This pin is the steering axis of a front wheel on a sprung, 130 kg robot. Heights count from the wheel's axle, along the pin.

- The wheel's upright turns on it in two plain bushes of 15 mm bore. Their flanges end at +32 and −32.
- The upper suspension arm carries the weight: a fork with a 10 mm gap and an 8 mm cross pin at +47, pointing fore and aft. The pin needs a bush, 10 mm outside. The gap's floor lies 14 mm inboard of the cross pin, and the fork reaches 10 mm below it.
- The lower arm only guides: a ball with a 12 mm bore, 16 wide, centred at −47.
- Both arms swing 7.5 degrees each way.
- A tie rod, lying across the robot, holds the upright's steering arm 77 mm behind the pin, at +17.
- Loads: 1.1 kN up at the tyre, 58 mm outboard, with 1 kN rearward at axle height.
- The upright must not drop when the robot is lifted. Wet and gritty.
- 200 a year.

I turn it from C45 and nickel-plate it, since the bushes run on it in the wet. The upright pushes up under a 22 mm collar at +32, and the weight leaves through a tang just above.

The tang is 9.9 mm thick for the fork's gap and 22 wide, with a 10 mm hole for the bush. Tilted 7.5 degrees, its corner reaches 12.5 mm inboard, clear of the floor at 14.

Below, the pin steps to 12 mm for the ball, with thread length for a lock nut. A circlip groove under the lower bush holds the upright when the wheel hangs.

The offset load makes 64 N m, or 680 N at each arm; the rearward force adds 500 N across it. That force, also 58 mm outboard, turns the upright too: the tie rod holds it with 750 N, of which the lower arm takes 240 N on top of its 680 N. With the 500 N across, that is 1050 N, 21 mm from the nearer bush: 22 N m on a 15 mm pin, or 66 MPa. C45 bears several times that.

CAD program (CadQuery, mm):

```python
"""Kingpin. The upright lifts it by its collar. The rod end at its foot only guides it."""

import cadquery as cq

SIDES = (1, -1)  # the tang's front and rear
LEAD_IN = 0.5
BALL_RISE = 47
BOSS_D = 20
TRUNNION_BUSH = (10, 8)
TRUNNION_GAP = 10
TANG = 12
UPRIGHT = (46, 30, 62)
KINGPIN_D = 15

BUSH_FLANGE = 1
BALL_W, BALL_D = 16, 12  # M12 rod ends
KINGPIN_CLIP_Z = -UPRIGHT[2] / 2 - BUSH_FLANGE - 1.15

r, seat, collar, shoulder_z, flat = KINGPIN_D / 2 - 0.02, BALL_D / 2, UPRIGHT[2] / 2 + BUSH_FLANGE, BALL_W / 2 - BALL_RISE, TRUNNION_GAP / 2 - 0.05
top, end, groove = BALL_RISE + BOSS_D / 2, shoulder_z - BALL_W - 16, (KINGPIN_CLIP_Z - 0.05, KINGPIN_CLIP_Z + 1.05)  # DIN 471 for a 15 shaft

pin = (
    cq.Workplane("XZ")
    .polyline([
        (0, end), (seat - 1.2, end), (seat, end + 1.2), (seat, shoulder_z),
        (r - 0.3, shoulder_z), (r, shoulder_z + 0.3),
        (r, groove[0]), (7.15, groove[0]), (7.15, groove[1]), (r, groove[1]),
        (r, collar), (11, collar), (11, top - 1), (10, top), (0, top),
    ])
    .close()
    .revolve(360, (0, 0), (0, 1))
)

side = [(flat, BALL_RISE - TANG), (KINGPIN_D, BALL_RISE - TANG), (KINGPIN_D, top), (flat - LEAD_IN, top), (flat, top - LEAD_IN)]
for s in SIDES:
    pin = pin.cut(
        cq.Workplane("XZ")
        .polyline([(s * x, z) for x, z in side])
        .close()
        .extrude(KINGPIN_D, both=True)
    )

pin = pin.cut(
    cq.Workplane("YZ", origin=(0, 0, BALL_RISE))
    .circle(TRUNNION_BUSH[0] / 2)
    .extrude(12, both=True)
)

result = pin
```
